- Closes the inner side of one tier of a two-tier busbar trunking, so that the tier can be tested alone. Two tiers are then joined with these plates back to back.
- Datum: middle of the back face; x across, y along, z toward its own tier.
- Back face: lies flat on the other tier's plate. The joint must come apart again and hold a tier of about 20 kg.
- Tier side: two channel flanges, x = 9 to 37 mm on each side, ending at y = ±398, where a gasket covers their ends and the plate's between them. The flanges cannot be drilled beforehand. Each pulls sideways with 15 N/mm for milliseconds in a fault.
- M10 hanger rods may pass at x = ±48.5, y = ±347.
- The trunking is 128 mm wide. Splashed water must not collect.
- 6,000 a year.

A long, constant section suits extrusion, here in 6061-T6, sawn to 796 mm so that it ends level with the channels.

The plate is 3 mm thick and 124 mm wide, inside the 128 mm of the trunking. Hooked lips 12 mm high stiffen its edges. On the upper tier they also make a gutter, so the four 12 mm holes for the hanger rods double as drains.

Eight self-piercing rivets go in from the back through 5.3 mm pilot holes at x = ±28.5. The holes are countersunk on that face, because a proud head would hold the two plates apart. At 233 mm pitch an inner rivet takes 3.5 kN in a fault.

The tiers are joined by six M8 screws through 9 mm holes at x = ±47.5, at mid-length and 300 mm either side. A 16 mm washer there reaches from x = 39.5 to 55.5, clear of both the channel flange and the lip.

The model, in build123d:

```python
"""Tier plate. Closes a tier, which is then tested by itself; two tiers are bolted back to back."""

from build123d import *

LENGTH = 800
COVER_WALL = 3
TIER_WIDTH, TIER_LIP = 124, 12
BEAD = 4.5  # width of the hooked edge of a lip
EDGE_R, ROOT_R = 0.5, 1
HANGER_HOLE, HANGER_X, HANGER_INSET = 12, 48.5, 53  # ISO 273 coarse clearance for M10 lifting eyes or hanger bolts
GASKET_GAP = 2
TIER_LENGTH = LENGTH - 2 * GASKET_GAP  # channels and tier plates
SCREW_HOLE = 9
TIER_SCREW_X, TIER_SCREW_PITCH = 47.5, 300
RIVET_D = 5.3
RIVET_HEAD = 7.8
RIVET_X, RIVET_INSET, RIVET_ROWS = 28.5, 50, 4
SIDES = (-1, 1)
RIVET_PITCH = (LENGTH - 2 * RIVET_INSET) / (RIVET_ROWS - 1)
RIVET_YS = [RIVET_INSET - LENGTH / 2 + row * RIVET_PITCH for row in range(RIVET_ROWS)]
RIVETS = [(side * RIVET_X, y) for side in SIDES for y in RIVET_YS]
HANGERS = [(side * HANGER_X, end * (LENGTH / 2 - HANGER_INSET)) for side in SIDES for end in SIDES]
TIER_SCREWS = [(side * TIER_SCREW_X, row * TIER_SCREW_PITCH) for side in SIDES for row in (-1, 0, 1)]
FACING = {-1: Rot(0, 180, 0), 1: Rot(0, 0, 0)}


def symmetric(right):
    """A whole outline from its right half."""
    return right + [(-x, *rest) for x, *rest in reversed(right)]


def lip(width, height):
    """Corners (x, z, radius) of a lip with a hooked edge, from its outer top to its root."""
    outer, inner, hook, under = width / 2, width / 2 - COVER_WALL, width / 2 - BEAD, height - COVER_WALL
    return [(outer, height, ROOT_R), (hook, height, EDGE_R), (hook, under, EDGE_R),
            (inner, under, EDGE_R), (inner, COVER_WALL, EDGE_R)]


TIER_SECTION = symmetric([(TIER_WIDTH / 2, 0, EDGE_R), *lip(TIER_WIDTH, TIER_LIP)])


def extrusion(section, length):
    """A housing profile along y, cut to length."""
    with BuildPart() as profile:
        with BuildSketch(Plane.XZ) as sketch:
            Polygon(*[(x, z) for x, z, _ in section], align=None)
            for x, z, radius in section:
                fillet(sketch.vertices().sort_by_distance((x, z, 0))[0], radius)
        extrude(amount=length / 2, both=True)
    return profile.part


with BuildPart() as plate:
    add(extrusion(TIER_SECTION, TIER_LENGTH))
    with Locations(*[Pos(x, y) * FACING[-1] for x, y in RIVETS]):
        CounterSinkHole(RIVET_D / 2, RIVET_HEAD / 2, counter_sink_angle=90)
    with Locations(*TIER_SCREWS):
        Hole(SCREW_HOLE / 2)
    with Locations(*HANGERS):  # they drain the gutters inside the lips and pass a hanger rod
        Hole(HANGER_HOLE / 2)

result = plate.part
```
